Lower of two parallel frame plates, 45 mm apart, in a six-armed spraying drone. 400 a year. Datum: machine centre, x right, y forward.

- Arm clamps at (±187.5, 0), (±173.9, 232.6), (±176.2, −121.2), heading 0°, 63° and −67° on the right, mirrored left. Each has four M4, 50 mm along the arm by 49 mm across, and pulls with up to 3.3 kN.
- A tank passes through: 234 mm wide, y −91 to 212, corner radii 56 front, 26 rear.
- A battery passes through: 176 mm wide, y −197.5 to −107.5.
- M4 spacers: (0, −101), (±47, −101), (±205, −60), (±205, 110), (±52, 220), (±126, 322), (±160.2, −40.8), (±158.3, 108.2), (±99, −122).
- M4 cage posts: (±94.5, −198), (±94.5, −107). M4 shell brackets: (±209.5, −92.2), (±206.9, 169.8).
- M3: power board (±29, 276 ± 44), its terminals hanging through; radar (96 ± 20, 294); camera (±20, 336).
- M3 cover screws from below, no nuts: x −66 and 41, y 231.5 and 320.5.
- Cables tied along it; spray mist.

The plate is a flat ring under in-plane pull, so sheet suits it. I take 2 mm 7075-T6. A clamp's 3.3 kN over four M4 screws gives 3,300 / (4 × 4 × 2) = 103 MPa of bearing, well within the alloy.

The outline is 438 × 551 mm, laser cut. The tank window leaves 2 mm all round. The battery bay is a notch open to the tail, 179 mm wide, which leaves a 13.5 mm bridge between battery and tank.

A 62 × 72 mm window under the power board lets its terminals through. The four cover holes are tapped M3 in the sheet, since no nut can be reached there. All other screw holes are clear. Pairs of slots leave bridges for cable ties, and four 30 × 48 mm windows open the side wings.

A router breaks the edges by 0.3 mm on both faces, so they don't cut cables. Black anodising protects the plate from spray.

The model, in CadQuery:

```python
"""Bottom plate."""

import math
import cadquery as cq

ROTOR_CIRCLE = 1885
FRONT_HEADING, REAR_HEADING = 63, 67
HEADINGS = (0, FRONT_HEADING, 180 - FRONT_HEADING, 180, 180 + REAR_HEADING, 360 - REAR_HEADING)
ARMS = range(6)
FRONT_ARMS = (1, 2)
SIDES = (1, -1)
CLEAR = {3: 3.4, 4: 4.5, 5: 5.5, 6: 6.6}
CLAMP_SPAN = 50
ROOT_LONG, ROOT_FRONT = 755, 655  # from the motor to the middle of the root clamps
CLAMP_BOLT = 24.5
PLATE_T, FRAME_GAP = 2, 45
FRAME_TOP = FRAME_GAP / 2 + PLATE_T
TAIL_Y = -203
FRAME_OUTLINE = ((89.5, TAIL_Y), (100, TAIL_Y), (100, -195), (180, -180), (219, -156), (217, 250), (144, 328), (0, 348))
HOLDER_YS, STRAP_AT = (-41, 108), (99, -122)
SPACERS = ((0, -101), (47, -101), (205, -60), (205, 110), (52, 220), (126, 322))  # they keep the top plate, which thrust compresses, from buckling
BRACKET_YS, SHELL_SCREW_Z = (-92, 170), -7
BRACKET_BOLT = -18
BOARD_Y = 276
BOARD_HOLES = [(s * 29, t * 44) for s in SIDES for t in SIDES]
RADAR_AT, CAMERA_AT = (96, 294), (0, 336)
PAN_SCREWS = ((-66, 231.5), (41, 231.5), (-66, 320.5), (41, 320.5))
CAGE_X = 94.5
CAGE_YS = (-198, -107)
CAGE_Y = sum(CAGE_YS) / 2
BATTERY_D = 90
TANK_W = 234
TANK_REAR = -91
TANK_FRONT = 212
SUMP_Z = -252
TANK_REAR_R, TANK_FRONT_R = 26, 56
SHOULDER = ((144, -58), (141, 182), (114, 215), (-114, 215), (-141, 182), (-144, -58), (-118, -97), (118, -97))
TANK_TOP = 117
SHOULDER_LEAN = 3
OUTLET_Y = 75
INSERT_Z = 19
INSERT_FLANGE = 2.5
HOLDER_BOLT = 14.5
SHELL_WALL = 2
SKIRT = ((232, -160, -28), (228, 250, -28), (225, -160, 52))


def both_sides(half):
    """A closed outline from its right-hand half."""
    return [*half, *[(-x, y) for x, y in reversed(half) if x]]


def handed(point, side):
    x, y, z = point
    return cq.Vector(side * x, y, z)


def root_of(k):
    return ROOT_FRONT if k in FRONT_ARMS else ROOT_LONG


def point_from(place, dx, dy=0):
    """The point at dx, dy in the axes of a place, which is x, y and heading."""
    x, y, heading = place
    c, s = math.cos(math.radians(heading)), math.sin(math.radians(heading))
    return x + dx * c - dy * s, y + dx * s + dy * c


MOTOR_AT = [(*point_from((0, 0, 60 * k), ROTOR_CIRCLE / 2), HEADINGS[k]) for k in ARMS]
ROOT_AT = [(*point_from(MOTOR_AT[k], -root_of(k)), HEADINGS[k]) for k in ARMS]
ROOT_BOLTS = [(t * CLAMP_SPAN / 2, s * CLAMP_BOLT) for t in SIDES for s in SIDES]


def facet(points, inset, side=1):
    """Origin and normal of the plane through three points, facing out of the body and moved into it by inset."""
    a, b, c = (handed(p, side) for p in points)
    normal = (b - a).cross(c - a).normalized()
    normal = normal * math.copysign(1, normal.dot(a - cq.Vector(0, OUTLET_Y, SUMP_Z)))
    return a - normal * inset, normal


def belly(inset):
    """The tank's lower body, as thick as the plate."""
    return (
        cq.Workplane("XY")
        .center(0, (TANK_REAR + TANK_FRONT) / 2)
        .rect(TANK_W - 2 * inset, TANK_FRONT - TANK_REAR - 2 * inset)
        .extrude(PLATE_T)
        .edges("|Z and >Y")
        .fillet(TANK_FRONT_R - inset)
        .edges("|Z and <Y")
        .fillet(TANK_REAR_R - inset)
    )


def holder_places():
    """Under the face of each insert in the tank's shoulder, x pointing outward."""
    (x0, y0), (x1, y1) = SHOULDER[:2]
    skew = math.degrees(math.atan2(x0 - x1, y1 - y0))
    proud = INSERT_FLANGE - INSERT_Z * SHOULDER_LEAN / (TANK_TOP - FRAME_TOP)
    places = []
    for s in SIDES:
        heading = 90 + s * (skew - 90)
        for y in HOLDER_YS:
            x = s * (x0 + (x1 - x0) * (y - y0) / (y1 - y0))
            places.append((*point_from((x, y, heading), proud), heading))
    return places


HOLDER_AT = holder_places()


def about(centre, points):
    return [(centre[0] + x, centre[1] + y) for x, y in points]


REAR_TIES = ((130, 10, 90, 6), (128, 150, 90, 6))
SIDE_TIES = ((143, 120, 90, 6),)
LEAD_TIES = ((-134, -45, 90, 10), (-134, 85, 90, 10), (-128, 185, 86, 10))
LAMP_TIES, PUMP_TIE = ((128, -150, 90, 4), (134, -30, 90, 4), (134, 90, 90, 4), (112, 214, 125, 4)), (80, 240, 150, 5)
UNIT_HOLES = [(s * 20, 0) for s in SIDES]
CAGE_POSTS = [(s * CAGE_X, y) for y in CAGE_YS for s in SIDES]
FRAME_POSTS, STRAP_POSTS = both_sides(SPACERS), both_sides([STRAP_AT])
TANK_POSTS = [point_from(at, HOLDER_BOLT) for at in HOLDER_AT]
PILLARS = FRAME_POSTS + TANK_POSTS + STRAP_POSTS


def mirrored(ties):
    return [(s * x, y, 90 + s * (heading - 90), w) for x, y, heading, w in ties for s in SIDES]


def tie_slots(body, ties):
    for x, y, heading, width in ties:
        slots = (
            cq.Workplane("XY")
            .pushPoints([point_from((x, y, heading), 0, s * (width + 2.5) / 2) for s in SIDES])
            .slot2D(7, 2.5, heading)
            .extrude(PLATE_T)
        )
        body = body.cut(slots)
    return body


def bracket_places():
    """On the bottom plate, under each screw of the shell's skirt, x pointing outward."""
    places = []
    for side in SIDES:
        origin, normal = facet(SKIRT, SHELL_WALL, side)
        for y in BRACKET_YS:
            x = (origin - cq.Vector(0, y, SHELL_SCREW_Z)).dot(normal) / normal.x
            places.append((x, y, math.degrees(math.atan2(normal.y, normal.x))))
    return places


BRACKET_AT = bracket_places()


def windows(points, length, width, radius):
    """Cutters for rectangular openings with rounded corners."""
    return cq.Workplane("XY").pushPoints(points).rect(length, width).extrude(PLATE_T).edges("|Z").fillet(radius)


def frame_plate():
    """What the two plates share: the ring round the tank, the bay for the battery, and the bolt holes."""
    return (
        cq.Workplane("XY")
        .polyline(both_sides(((FRAME_OUTLINE[0][0], CAGE_Y + BATTERY_D / 2 + 1), *FRAME_OUTLINE)))
        .close()
        .extrude(PLATE_T)
        .edges("|Z")
        .fillet(2)
        .cut(belly(-2))
        .pushPoints([point_from(ROOT_AT[k], x, y) for k in ARMS for x, y in ROOT_BOLTS] + CAGE_POSTS + PILLARS)
        .circle(CLEAR[4] / 2)
        .cutBlind(PLATE_T)
        .cut(windows([(s * 176, y) for s in SIDES for y in (74, 146)], 30, 48, 10))
    )


plate = (
    frame_plate()
    .cut(windows([(0, BOARD_Y)], 62, 72, 8))
    .pushPoints(about((0, BOARD_Y), BOARD_HOLES) + about(RADAR_AT, UNIT_HOLES) + about(CAMERA_AT, UNIT_HOLES))
    .circle(CLEAR[3] / 2)
    .cutBlind(PLATE_T)
    .pushPoints([point_from(at, BRACKET_BOLT) for at in BRACKET_AT])
    .circle(CLEAR[4] / 2)
    .cutBlind(PLATE_T)
    .pushPoints(PAN_SCREWS)
    .circle(3 / 2)
    .cutBlind(PLATE_T)
)
plate = tie_slots(plate, [*mirrored(REAR_TIES + SIDE_TIES), *LEAD_TIES, *LAMP_TIES, PUMP_TIE])

result = plate
```
